Two steel racks slide in opposite directions in the head of a gripper, and this part guides them, 25 mm of travel each, in open, dusty but dry air. Measured from the body's top face (75 x 42), each rack is a T lying at y = ±9.5: a flange 10.8 x 5.46 with its underside at 5, and a neck 4.96 wide up to 16. The fingers sweep past at 14.5. A pinion 13 across turns on the centre line between 3.5 and 10.2, on a ball bearing 19 across whose top is at 3.5 and which must stand 1.5 below the face to centre the drive. The body's screws come up at (±27, ±6), and the drive's at (±17.5, ±9.5), all M3. Dowels 2.5 across stand 3.5 out of the body at (-30, -17.5) and (28, 17.5), and out of the drive at (-17.5, 0). Each rack has a groove in its underside, 3.6 wide and 3.3 deep, whose end must meet a pin 3 across at the end of the opening: at (-8, -9.5) for one rack, at (8, 9.5) for the other. The bearing passes on up to 440 N, and a fingertip 9.5 beside the rack's centre may take 150 N downward. Build 800 a year.

The slots are the bearings here, so the surface matters most. I mill the plate from 6061-T6 and hard anodise it, which gives the steel racks a hard face to slide on. The coat must be 0.025 thick: half of it grows outward on each face, so it takes 0.025 of the racks' 0.04 play and leaves 0.015, and each rack is ground to run in its own slot with that. A coat of 0.05, which is common, would jam them. The bearing's seat, the threads and the holes for pins and dowels are plugged meanwhile, to keep their size.

Both T-slots, 11 x 5.5 with a neck of 5, run right through and are cut in one holding, so they stay parallel. At 14 high the plate leaves lips 3.5 thick and clears the fingers by 0.5. The 150 N at 9.5 puts less than 150 N on a lip; even if 10 mm of its length took that at a lever of 2.9, it would see 21 MPa. A 0.3 chamfer under the lips clears the inside corners of the ground racks.

The floor is 5 thick. It holds the M3 threads, a pressed stop pin for each rack, and the bearing's seat, 3.6 deep. A room 13.6 across opens the pinion into both slots.

The model, in build123d:

```python
"""Guide plate."""

from build123d import *

BODY_L, BODY_W, CORNER_R = 75, 42, 3
GUIDE_H = 14
SEAM = 0.3
LEAD_IN = 0.4
MOUTH = 0.2
DRILL_PAST, REAM_STOCK = 1, 0.2  # a pilot hole runs past the reamed length, and is under the reamer's size
SLIP_DEPTH = 4
DOWEL_SLIP = 2.53
PLATE_SCREWS = [(i * 27, j * 6) for i in (-1, 1) for j in (-1, 1)]  # driven from inside the body, where each has room for a screw-holding sleeve 9 across
PLATE_DOWELS = [(-30, -17.5), (28, 17.5)]
SLOT_Y, SLOT_W, SLOT_H, NECK_W, FLOOR_T, RIM = 9.5, 11, 5.5, 5, 5, 0.8
LIP_EDGE = 0.3  # chamfer under the lips; it clears the inside corners of the ground racks
PINION_BEARING = (10, 19, 5)  # 6800: bore, outside, width; 840 N static, against 440 N when one jaw takes the peak torque alone
PINION_ROOM, BEARING_IN, BEARING_FLOAT = 13.6, 3.5, 0.1  # the rest of the bearing stands out and centres the drive adapter
STOP_HOLE = 2.98
STOP_X = 8
STOP_PINS = [(side * STOP_X, side * SLOT_Y) for side in (-1, 1)]
ADAPTER_SCREWS, ADAPTER_DOWEL = [(i * 17.5, j * SLOT_Y) for i in (-1, 1) for j in (-1, 1)], (-17.5, 0)
DOWN = (Align.CENTER, Align.CENTER, Align.MAX)


def underside(z, spots=((0, 0),)):
    """Places on a face that looks down, with x and y as seen from above."""
    return Locations(*[Pos(x, y, z) * Rot(180, 0, 0) for x, y in spots])


def bore(d, depth, lead_in=0.0):
    """A hole into the face at each current location, with a chamfer at its mouth."""
    Cylinder(d / 2, depth, align=DOWN, mode=Mode.SUBTRACT)
    if lead_in:
        Cone(d / 2, d / 2 + lead_in, lead_in, align=DOWN, mode=Mode.SUBTRACT)


def reamed(d, depth):
    bore(d, depth, MOUTH)
    bore(round(d - REAM_STOCK, 1), depth + DRILL_PAST)


with BuildPart() as guide:
    with BuildSketch():
        RectangleRounded(BODY_L, BODY_W, CORNER_R)
    extrude(amount=GUIDE_H)
    chamfer(guide.edges().group_by(Axis.Z)[-1], RIM)
    chamfer(guide.edges().group_by(Axis.Z)[0], MOUTH)
    with BuildSketch(Plane.YZ):
        with GridLocations(2 * SLOT_Y, 0, 2, 1):
            with Locations((0, FLOOR_T)):
                Rectangle(SLOT_W, SLOT_H, align=(Align.CENTER, Align.MIN))
                Rectangle(NECK_W, GUIDE_H, align=(Align.CENTER, Align.MIN))
            with Locations((0, FLOOR_T + SLOT_H)):
                Trapezoid(NECK_W + 2 * LIP_EDGE, LIP_EDGE, 45, align=(Align.CENTER, Align.MIN))
            with Locations((0, GUIDE_H)):
                Polygon((-NECK_W / 2, -SEAM), (NECK_W / 2, -SEAM), (NECK_W / 2 + SEAM, 0), (-NECK_W / 2 - SEAM, 0), align=None)
    extrude(amount=BODY_L, both=True, mode=Mode.SUBTRACT)
    with underside(0):  # the pinion's room opens into both slots
        bore(PINION_ROOM, FLOOR_T + SLOT_H)
        bore(PINION_BEARING[1], BEARING_IN + BEARING_FLOAT, LEAD_IN)  # H7
    with underside(0, ADAPTER_SCREWS + PLATE_SCREWS):
        bore(3, FLOOR_T, MOUTH)
    with underside(0, STOP_PINS):
        bore(STOP_HOLE, FLOOR_T, MOUTH)
    with underside(0, [*PLATE_DOWELS, ADAPTER_DOWEL]):
        reamed(DOWEL_SLIP, SLIP_DEPTH)

result = guide.part
```
